This plate roofs the tilting half of a granulator's cutting chamber and carries the feed hopper. Positions are x from the middle and y rearward from the rotor's axis.
- Throat: x ±152, y -178 to 76.
- The hopper, some 80 kg by estimate, has a 6 mm flange on 2 mm spacers. Its M10 bolts are at x ±188 with y -228, -53 and 122, and at x 0 with y -228 and 122. The space under some of them is hard to reach once the chamber is welded.
- Chamber walls stand below, out to x ±235 and y ±220. A 6 mm tail plate continues from y 330.
- A gas strut's arm hangs below on M10 bolts at x 190, y 240 and 305. It bears from y 225, and the strut pulls down 1,300 N at y 450.
- Two 5.6 cables rise at (-181, -172) and (-137, -194), in rubber sleeves for 11 holes.
- Two 22 conduits need x -130 to 110 free behind y 240.
- Before the hopper is on, the chamber is lifted by this plate. 200 a year.

Hopper, strut and chamber walls all meet in this plate, so it is one piece of 15 mm S235, 470 x 585, with the throat cut straight through it.

The thickness comes from the threads. An M10 bolt gets 15 of engagement, so the hopper needs no nuts in spaces that are hard to reach after welding. Before the hopper goes on, eye bolts in the same threads lift the chamber.

The strut's arm levers on its front end. If the rear bolt took it all, it would carry 1,300 x 225/80 = 3,700 N, or 63 MPa on 58 mm². These two holes are plain 11, as the arm has the threads.

A notch 250 wide runs in from the rear edge to y 235, so the conduits hang through and flex as the chamber tilts. Its corners have a radius of 20.

Outline, throat and notch are laser cut. The holes follow after welding, so that shrinkage can't spoil the hopper's bolt pattern. The plate is then painted, with its threads masked.

CAD program (OpenSCAD, mm):

```openscad
// Chamber top. x and y as in the brief; z is up from the floor, with the plate's underside at 652.

$fn = 96;

CLEAR_10 = 11;
CUTOUT_R = 20;
PLATE_T = 15;
HALF = 152;  // half the throat's width
CHAMBER_X = 235;
CHAMBER_TOP = 652;
TOP_FRONT = -255;
TOP_REAR = 330;
TOP_CORNER_R = 12;
THROAT = [-178, 76];
STRUT_X = 180;
STRUT_ARM_T = 20;
STRUT_BOLT_Y = [240, 305];
STRUT_BOLTS = [for (y = STRUT_BOLT_Y) [STRUT_X + STRUT_ARM_T / 2, y]];
CONDUIT_SLOT_X = [-135, 115];
CONDUIT_SLOT_Y = [235, 400];
LEAD_RISERS = [[-181, -172], [-137, -194]];  // the chamber switch's cable, and the interlock's
FLANGE_HOLE = 10;
FLANGE_BOLT_X = 188;
FLANGE_BOLT_Y = [-228, -53, 122];
FLANGE_BOLTS = [
    for (s = [-1, 0, 1], y = FLANGE_BOLT_Y)
        if (s != 0 || y != FLANGE_BOLT_Y[1]) [s * FLANGE_BOLT_X, y]
];

module rect(x, y, radius = 0) {
    translate([x[0], y[0]])
        offset(r = radius) offset(delta = -radius)
            square([x[1] - x[0], y[1] - y[0]]);
}

module discs(d, centres) {
    for (c = centres) translate(c) circle(d = d);
}

// Rectangular plate with its two front corners rounded
module plate_outline() {
    hull() {
        for (s = [-1, 1])
            translate([s * (CHAMBER_X - TOP_CORNER_R), TOP_FRONT + TOP_CORNER_R])
                circle(r = TOP_CORNER_R);
        rect([-CHAMBER_X, CHAMBER_X], [TOP_FRONT + TOP_CORNER_R, TOP_REAR]);
    }
}

translate([0, 0, CHAMBER_TOP])
    linear_extrude(height = PLATE_T)
        difference() {
            plate_outline();
            rect([-HALF, HALF], THROAT);
            discs(FLANGE_HOLE, FLANGE_BOLTS);
            discs(CLEAR_10, LEAD_RISERS);
            discs(CLEAR_10, STRUT_BOLTS);
            rect(CONDUIT_SLOT_X, CONDUIT_SLOT_Y, CUTOUT_R);  // passes the conduits
        }
```
